Fine rotation of a wafer stage is set by a thumbscrew that pushes an arm. This part guides that screw and gives it its thread.

- Held in a lug 12 mm thick, tapped M12 x 1. Datum: the lug's outer face.
- The screw is stainless steel, 6 mm with 0.5 mm pitch, and travels 10.25 mm each way.
- A 9 mm clip on the screw's inner end must meet this part flush with the lug's inner face; that ends the outward travel.
- With the screw fully in, its knob's collar comes to 25.7 mm from the datum. Stay within 24 mm of length and 22 mm of diameter outside the lug.
- A spring keeps 5 to 10 N on the screw, always the same way.
- Fitted and removed by hand. Grease only, no oil; 30 a year.

Wear and smooth feel matter here more than strength, since the screw never pushes with much over 10 N. Free-cutting brass C360 runs well on a stainless screw with a little grease and turns cleanly. It is nickel plated outside only, with the bore plugged in the bath: 5 µm of nickel in the thread would take 0.02 mm off its pitch diameter, which is all the play that a 6H nut is sure to have on a 6g screw, and the screw would run on nickel instead of brass.

The fine thread runs the whole 22 mm length, 44 pitches, which guides the screw well with no separate bush. The spring's steady push takes up the play, so the nut needs no split or adjustment.

The threaded end is exactly 12 mm long, so the inner end finishes flush with the lug. Its chamfer leaves a face 10.4 mm across, enough for the 9 mm clip to land on. A 14 mm shoulder seats on the lug and sets the depth.

Outside, a 20 mm head with 20 small flutes gives the fingers a grip. It projects 10 mm and stays well clear of the knob.

The part in CadQuery (millimetres):

```python
"""Theta nut."""

import math
import cadquery as cq

RELIEF = {0.5: (0.8, 1), 0.7: (1.1, 1.5), 0.75: (1.2, 2), 0.8: (1.3, 2), 1: (1.6, 2), 1.25: (2, 2.5), 1.5: (2.3, 3), 2: (3, 4)}  # DIN 76, by pitch: under the diameter, wide

LUG_THREAD = 12
THETA_NUT_D = 20
THETA_FLUTES = 20
LUG_T = 12


def section(*points):
    """Half section of a turned piece, from diameters and heights."""
    return cq.Workplane("XZ").polyline([(d / 2, z) for d, z in points]).close()


def stud(d, pitch, tip, shoulder):
    """Half section of a male thread, from its chamfered tip to the relief at its shoulder."""
    under, wide = RELIEF[pitch]
    way = math.copysign(1, shoulder - tip)
    return [(d - under, tip), (d, tip + way * under / 2), (d, shoulder - way * wide), (d - under, shoulder - way * wide), (d - under, shoulder)]


def flutes(d, count, width, z):
    return (
        cq.Workplane("XY", origin=(0, 0, z[0]))
        .polarArray((d + width / 2) / 2, 0, 360, count)
        .circle(width / 2)
        .extrude(z[1] - z[0])
    )


nut = section(
    (6, -LUG_T), *stud(LUG_THREAD, 1, -LUG_T, 0), (14, 0), (14, 3), (THETA_NUT_D, 3), (THETA_NUT_D, 9), (THETA_NUT_D - 2, 10), (6, 10)
).revolve(360, (0, 0, 0), (0, 1, 0))
nut = nut.cut(flutes(THETA_NUT_D, THETA_FLUTES, 2, (3, 10)))

result = nut
```
